A small air pump hums inside a therapy unit that is strapped to the upper arm. This part seats its motor in the plastic housing and keeps the hum out of the walls. Datum: the motor's front face, on its axis.

- Motor: 24.4 mm diameter, 31 mm long, turning at about 4,500 rpm. The whole pump weighs 65 g.
- Two housing ribs, each 1.5 mm thick, cradle it from below at 7 and 24 mm behind the datum. Their round seats have a radius of 14.8 mm.
- The housing's floor lies 14.8 mm below the motor's axis, level with the bottom of the seats. The underside of the circuit board lies 14.4 mm above the axis.
- Motor and ribs must not touch. The pump must not turn or rattle in its seat.
- It goes on before the pump is laid into the housing.
- One per unit, 30,000 a year.

Between the motor's 12.2 mm radius and the seats' 14.8 mm there is 2.6 mm to fill with something soft. A 3 mm foam strip is squeezed by 0.4 mm there, which takes up play without making the foam hard. At 75 turns a second, soft foam passes less hum to the ribs than direct contact would.

The strip is 25 mm wide and sits centrally over the two ribs, so it stands out more than 3 mm beyond each and the motor cannot touch them if it shifts a little. It is about 85 mm long and wraps nearly the whole way round. Above the motor only 2.2 mm is left under the circuit board, so the foam is squeezed by 0.8 mm there. That holds the pump down in its seats and keeps the motor's steel case off the board. The short gap between the strip's ends means that they never overlap into a lump.

A plain rectangle die-cut from sheet is enough. It is glued to the motor and to the ribs, which stops the pump from turning.

The model, in FreeCAD:

```python
"""Pump pad, as it lies round the motor. The origin is on the motor's axis, 15.5 mm behind its front face; +Y points to the motor's rear, +Z up."""

import math
import FreeCAD as App
import Part
from FreeCAD import Vector

MOTOR_D = 24.4
PUMP_PAD = 3
WIDTH = 25
TAB = 0.5
ANGLE = 352

r = MOTOR_D / 2
outer = r + PUMP_PAD


def point(radius, angle, along=0):
    """A point at an angle round the motor from its underside, moved along the tangent there."""
    a = math.radians(angle)
    return Vector(radius * math.sin(a) + along * math.cos(a), -WIDTH / 2, -radius * math.cos(a) + along * math.sin(a))


profile = Part.Wire([
    Part.LineSegment(point(outer, 0, -TAB), point(outer, 0)).toShape(),
    Part.Arc(point(outer, 0), point(outer, ANGLE / 2), point(outer, ANGLE)).toShape(),
    Part.LineSegment(point(outer, ANGLE), point(outer, ANGLE, TAB)).toShape(),
    Part.LineSegment(point(outer, ANGLE, TAB), point(r, ANGLE, TAB)).toShape(),
    Part.LineSegment(point(r, ANGLE, TAB), point(r, ANGLE)).toShape(),
    Part.Arc(point(r, ANGLE), point(r, ANGLE / 2), point(r, 0)).toShape(),
    Part.LineSegment(point(r, 0), point(r, 0, -TAB)).toShape(),
    Part.LineSegment(point(r, 0, -TAB), point(outer, 0, -TAB)).toShape(),
])

result = Part.Face(profile).extrude(Vector(0, WIDTH, 0))
Part.show(result)
```
